- Right-hand landing leg of a 110 kg crop drone. It stands on the ground and carries the hopper and the rail above it.
- Datum: on the ground under the aircraft's middle; x right, y forward, z up, in mm.
- The rail has two level pockets at z 590 for a 28.6 mm round. M5 bolts cross them at (161, −139) and (161, 211). From its bolt, each pocket's axis runs outward and away from the middle, at 42° to the y axis.
- A clamp under the hopper holds a 28.6 mm round parallel to y, on the axis x 263, z 276, from y 32 to 106.
- The leg must clear the hopper, which spans y −127 to 240 from z 404 to its top at z 556 and is narrower below. Its underside climbs outward from x 148, z 212 to x 508, z 488.
- Ground contact: at least 300 mm out, reaching at least 230 mm behind and 280 mm ahead of the datum.
- Landing at 2 g puts 590 N on the rear contact and about 490 N on the front.
- Mud, fertiliser and washing.
- 5,000 a year.

Three fixed places and two ground contacts can all lie on one line, so the leg is a single bent tube with no welds. From the rear pocket it drops to a foot, rises to an arch through the clamp, drops to the front foot and climbs to the front pocket.

The feet lie 331 mm out. Their straight parts touch the ground from y −255 to −210 and from 252 to 310.

The pockets set the 28.6 mm diameter; I choose a 1.5 mm wall. If the clamp took all of the rear load, the arch would see 590 N × 287 mm = 169 N m. With a modulus of 821 mm³ that is 206 MPa, below the 275 or so at which 6061-T6 yields.

All bends share a radius of 53 mm, so one bending tool serves. The tube is bent annealed and hardened to T6 afterwards. The 5.5 mm cross holes are drilled in a jig after bending, because their places depend on the bends. Powder coating protects the outside from fertiliser. The inside stays bare, and wash water that enters at the open ends and the bolt holes runs down into the two feet, where with no way out it would stand and corrode the wall. Each foot therefore has a 5 mm drain hole through its underside, at y −232 and y 281, drilled before coating. The holes lie where the feet touch the ground and mud can plug them, so they are cleared at each wash.

The model, in FreeCAD:

```python
"""Right leg."""

import math
import FreeCAD as App
import Part
from FreeCAD import Vector

CLEAR = {3: 3.4, 4: 4.5, 5: 5.5, 6: 6.6, 8: 8.2}  # clearance holes
SIDES = (1, -1)
LEG_D, LEG_WALL, LEG_R = 28.575, 1.5, 53
LEG_TOP, LEG_ARCH, FOOT_X = (198, 590), (263, 276), 331
LEG_Y = (-180, -322, -168, -107, 150, 209, 375, 252)
DRAIN_D, DRAIN_Y = 5, (-232, 281)  # through the underside of each foot, where wash water collects
STUB_ANGLE = 42
STUB_END = 80
STUB_BOLT = 55


def rounded_path(points, radius):
    """The lines and arcs through corner points in space."""
    edges = []
    start = points[0]
    for before, corner, after in zip(points, points[1:], points[2:]):
        a, b = (corner - before).normalize(), (after - corner).normalize()
        half = a.getAngle(b) / 2
        leg = radius * math.tan(half)
        arc_start, arc_end = corner - a * leg, corner + b * leg
        middle = corner + (b - a).normalize() * (radius / math.cos(half) - radius)
        edges.append(Part.LineSegment(start, arc_start).toShape())
        edges.append(Part.Arc(arc_start, middle, arc_end).toShape())
        start = arc_end
    edges.append(Part.LineSegment(start, points[-1]).toShape())
    return Part.Wire(edges)


def bent(points, radius, d, wall):
    """Tube along corner points."""
    path = rounded_path(points, radius)
    outer, inner = [
        path.makePipeShell([Part.Wire(Part.makeCircle(r, points[0], points[1] - points[0]))], True, False)
        for r in (d / 2, d / 2 - wall)
    ]
    return outer.cut(inner)


STUBS = [
    App.Placement(Vector(LEG_TOP[0], y, LEG_TOP[1]), App.Rotation(Vector(0, 0, 1), end * (90 + STUB_ANGLE)))
    for end, y in zip(SIDES, (LEG_Y[0], LEG_Y[-1]))
]


def leg_path():
    foot = (FOOT_X, LEG_D / 2)
    rear, front = [stub.multVec(Vector(STUB_END, 0, 0)) for stub in STUBS]
    corners = (LEG_TOP, foot, foot, LEG_ARCH, LEG_ARCH, foot, foot, LEG_TOP)
    return [rear, *[Vector(x, y, z) for (x, z), y in zip(corners, LEG_Y)], front]


def leg_holes():
    bolt = Part.makeCylinder(CLEAR[5] / 2, LEG_D + 2, Vector(STUB_BOLT, -LEG_D / 2 - 1, 0), Vector(0, 1, 0))
    bolts = [bolt.transformed(stub.toMatrix()) for stub in STUBS]
    drains = [Part.makeCylinder(DRAIN_D / 2, LEG_WALL + 2, Vector(FOOT_X, y, -1)) for y in DRAIN_Y]
    return bolts + drains


leg = bent(leg_path(), LEG_R, LEG_D, LEG_WALL)
for hole in leg_holes():
    leg = leg.cut(hole)

result = leg
Part.show(result)
```
